A drone's motor pod sits on the end of its arm, and this piece clamps it there from above. Take the point where the rotor's axis crosses the arm's axis as origin, with x outward and z up.

The arm is a thin-walled carbon tube, 36 mm outside, that ends open at x = -50. Below it the pod has a half-round seat from x = -82 to -50. The seat has side lugs whose tops lie at z = -0.5, with four M3 threads, 8 mm deep, at x = -75 and -59, y = ±24. Beyond x = -50 the pod has a flat deck at z = 8, so the upper part of the tube's end is open to the weather. The motor's bell, 44 mm in radius, spins above z = 10.

The rotor lifts with up to 150 N and twists with 5 N·m. Rain and rinse water must stay out of the tube. We need 1,600 a year.

The clamp resists 150 N at about 66 mm from the middle of the seat, roughly 10 N·m, so grip on the tube matters more than strength. I mill the cap from 6061: a half ring 2.5 mm thick over the tube, with lugs 4.5 mm thick.

The lugs stop 0.5 mm above the tube's axis. That leaves 1 mm to the seat below, and the screws squeeze the tube before the lugs can meet. A 5 mm notch on each side separates the lugs, so each screw pulls its own. Spot faces 6 mm wide give the M3 heads a flat seat beside the curved back. An M3 × 12 screw then has about 6.5 mm of thread in the pod.

The cap runs 4 mm past the tube's end as a wall that comes down to 0.5 mm above the deck and covers the open end. It stops at x = -46, which leaves 2 mm to the spinning bell.

The wall alone does not keep the tube dry. Under it stays a slit, 0.5 mm high and about 29 mm wide at the tube's bore, and water on the deck would run in. I close it with neutral-cure silicone. The tube's end face gets a bead all round before it goes into the seat. A second bead, 2 mm thick, is laid on the deck along the whole foot of the wall before the cap goes on, because afterwards the bell leaves only 2 mm to reach in. This bead has 3.1 mm² of section and the slit 4 × 0.5 = 2 mm², so the wall presses the slit full. What comes out is wiped flush with the wall by a thin strip, so that it stays clear of the bell. Whoever takes the cap off must cut the silicone and lay it afresh.

The part in build123d (millimetres):

```python
"""Pod cap."""

import math
from build123d import *

TUBE_D = 36
M3_CLEAR = 3.4
SPOT_FACE = 6
POD_Z = (-17, 8)
NECK_W = 56
NECK_X = -50
SADDLE_X = -82
SADDLE_D = 41
SADDLE_GAP = 0.5
CAP_LUG = 4.5
CAP_END = 4
SADDLE_SCREWS = [(x, y) for x in (-75, -59) for y in (-24, 24)]
SADDLE_NOTCH_X, SADDLE_NOTCH_Y, SADDLE_NOTCH_W = -67, 23.5, 5
KEEL_W = 10
KEEL_Z = -22.5
UP = (Align.CENTER, Align.CENTER, Align.MIN)


def polar(radius, degrees):
    return radius * math.cos(math.radians(degrees)), radius * math.sin(math.radians(degrees))


def both_sides(half):
    return [*half, *[(-x, y) for x, y in reversed(half) if x]]


def saddle_section(lug, side):
    """Half of the tube clamp with its two lugs, above (1) or below (-1) the arm's axis."""
    with BuildSketch(Plane.YZ.offset(SADDLE_X)) as section:
        Circle(SADDLE_D / 2)
        Rectangle(NECK_W, 2 * (SADDLE_GAP + lug))
        fillet([v for v in section.vertices() if abs(v.X) < SADDLE_D / 2], 4.5)
        if side < 0:  # only the pod's half, not this cap: a flat keel for a screw that keeps the pod from turning on the tube
            tangent = math.atan2(KEEL_Z, KEEL_W / 2) + math.acos(SADDLE_D / 2 / math.hypot(KEEL_Z, KEEL_W / 2))
            Polygon(*both_sides([(KEEL_W / 2, KEEL_Z), polar(SADDLE_D / 2, math.floor(math.degrees(tangent)))]), align=None)
        with Locations((0, side * (SADDLE_GAP + 15))):
            Rectangle(2 * NECK_W, 30, mode=Mode.INTERSECT)
    return section.sketch


def saddle_notches():
    """They part each side of the clamp into one lug for each screw."""
    with BuildSketch() as notches:
        for side in (1, -1):
            SlotCenterPoint((SADDLE_NOTCH_X, side * NECK_W / 2), (SADDLE_NOTCH_X, side * SADDLE_NOTCH_Y), SADDLE_NOTCH_W)
    return notches.sketch


with BuildPart() as cap:
    extrude(saddle_section(CAP_LUG, 1), amount=NECK_X - SADDLE_X + CAP_END)
    extrude(saddle_notches(), amount=SADDLE_D, mode=Mode.SUBTRACT)
    with BuildSketch(Plane.YZ.offset(SADDLE_X)):
        Circle(TUBE_D / 2)
    extrude(amount=NECK_X - SADDLE_X, mode=Mode.SUBTRACT)
    with Locations((NECK_X - 0.2, 0, POD_Z[1] + SADDLE_GAP)):  # its end wall shuts the tube above the housing's deck; silicone fills the slit under it
        Box(10, 2 * NECK_W, 20, align=(Align.MIN, Align.CENTER, Align.MAX), mode=Mode.SUBTRACT)
    with Locations(*[(x, y, SADDLE_GAP + CAP_LUG) for x, y in SADDLE_SCREWS]):
        Cylinder(SPOT_FACE / 2, 2, align=UP, mode=Mode.SUBTRACT)
        Hole(M3_CLEAR / 2)

result = cap.part
```
